A status LED on a circuit board has to show as an even line of light in the top of a desktop device. Taking the middle of the visible slit as datum, the slit is 13.8 × 1.4 mm through a cover 2.5 mm thick, and the LED sits centrally below on a board whose face is 21.4 mm down; leave at least 1.5 mm above the board for it. The part is fitted from inside the cover and must not push out through the slit. Each device has two, so 60,000 a year.

Light has to travel almost 20 mm and spread from a point to a line, which calls for a transparent plastic with smooth faces. I mould it flat in polycarbonate in a polished tool. With every face polished, though, the eye looks through the top straight at the LED and sees a bright spot in the middle, not an even line. So the tool's face that forms the top of the bar has a fine matt finish, which scatters the light as it leaves; all the others are polished. As the guide is moulded flat, the matt face is only 1.2 mm deep in the tool, and the plastic shrinks away from it, so it lets go without draft. The first mouldings, lit, must show how even the line then is.

The top is a bar of 13.6 × 1.2 mm that fills the slit with 0.1 mm of play all round and ends flush with the cover. Below the cover the guide is 2.4 mm thick. That step is wider than the slit, so it stops the part from inside and gives a face to bond.

From there the body tapers from 12.8 mm wide to a 3.6 mm foot, which catches the LED's light and fans it out. The foot ends 1.6 mm above the board. The gate is on a narrow side of the body, in the straight stretch just below the cover. There it is out of sight, and its scar is clear of the foot's end, where it would scatter the light as it enters and take up the 0.1 mm to spare above the LED's room.

The model, in build123d, notes the matt finish in a comment and leaves out the gate:

```python
"""Light guide. Spreads a status LED of the main board along a slit in the top flat. Origin: the middle of the slit's top."""

from build123d import *

DOME = [(53.5, 14), (52.3, 26), (48, 42), (40.3, 57), (30.5, 68)]  # radius and height, rim to top flat
TOP_Z = DOME[-1][1]
TOP_T = 2.5
GUIDE_L = 13.6
GUIDE_W = 1.2
BOARD_T, MAIN_Z = 1.6, 45.0
MAIN_TOP = MAIN_Z + BOARD_T


def mirrored(half):
    """All the corners of an outline from those of its right half."""
    return [*half, *((-x, *rest) for x, *rest in reversed(half))]


def outline(corners):
    """A face through corners (x, y) or (x, y, radius)."""
    with BuildSketch() as sketch:
        Polygon(*[c[:2] for c in corners], align=None)
        for x, y, radius in (c for c in corners if len(c) == 3):
            fillet(sketch.vertices().sort_by_distance((x, y, 0))[0], radius)
    face = sketch.sketch.face()
    return face if face.normal_at().Z > 0 else -face


def rect(x0, x1, y0, y1, radius=0):
    return outline([(x, y, radius) if radius else (x, y) for x, y in ((x0, y0), (x1, y0), (x1, y1), (x0, y1))])


half, tip = GUIDE_L / 2, MAIN_TOP + 1.6 - TOP_Z
with BuildPart() as part:
    extrude(Plane.XZ.location * rect(-half, half, -TOP_T, 0), GUIDE_W / 2, both=True)  # its top is matt, all other faces are polished
    extrude(Plane.XZ.location * outline(mirrored([(1.8, tip), (half - 0.4, -TOP_T - 2, 4), (half - 0.4, -TOP_T)])), GUIDE_W, both=True)

result = part.part
```
